A pump's aluminium base is cooled by water when the gas load is high, and this tube carries the water round the motor. It lies in one level plane, and the metal is poured round it at about 700 °C. Take the pump's axis as the origin. The tube ends in two brazed sockets, 6 mm in bore and 4 mm deep, whose floors are at x = −15, y = −48 and y = +48. Both ends point straight outward along y. The motor room is a bore of radius 32.5, and at least 2.5 mm of metal must remain round it. Screw holes begin at radius 57. The tube should pass on the −x side. Flow is 1 l/min at up to 4 bar, carrying away 150 W. We need 3,000 a year.

Aluminium would melt in the pour, so the tube is stainless 304, 6 mm outside with a 1 mm wall. The 4 mm bore passes 1 l/min at 1.3 m/s, and 150 W warms that flow by about 2 K.

A straight run from socket to socket would cut through the motor room. The tube is therefore straight for 7 mm at each end, 4 mm of it in the socket, steps outward through two bends, and runs 46 mm along the far side at x = −42. All four bends are 90° at a 9 mm centre-line radius, 1.5 diameters, and lie in one plane, so one bending tool makes them all. The tube is only turned over between bends of opposite direction.

The tube comes closest to the motor room in the bends next to the sockets, where 3 mm of metal remains. Its outermost point is at radius 52, clear of the screw holes.

The part in CadQuery (millimetres):

```python
"""Water tube."""

import cadquery as cq

WATER_X = -15
WATER_Y = 60
PORT_L = 16
TUBE_D, TUBE_WALL, TUBE_BEND, TUBE_LEG, TUBE_END, TUBE_SOCKET = 6, 1, 9, 9, 7, 4
TUBE_Y = WATER_Y - PORT_L + TUBE_SOCKET


def tube_path():
    return (
        cq.Workplane("XY")
        .moveTo(WATER_X, -TUBE_Y)
        .line(0, TUBE_END)
        .tangentArcPoint((-TUBE_BEND, TUBE_BEND))
        .line(-TUBE_LEG, 0)
        .tangentArcPoint((-TUBE_BEND, TUBE_BEND))
        .line(0, 2 * (TUBE_Y - TUBE_END - 2 * TUBE_BEND))
        .tangentArcPoint((TUBE_BEND, TUBE_BEND))
        .line(TUBE_LEG, 0)
        .tangentArcPoint((TUBE_BEND, TUBE_BEND))
        .line(0, TUBE_END)
        .wire()
    )


hollow = True

profile = cq.Workplane("XZ", origin=(WATER_X, -TUBE_Y, 0)).circle(TUBE_D / 2)
if hollow:
    profile = profile.circle(TUBE_D / 2 - TUBE_WALL)

result = profile.sweep(tube_path())
```
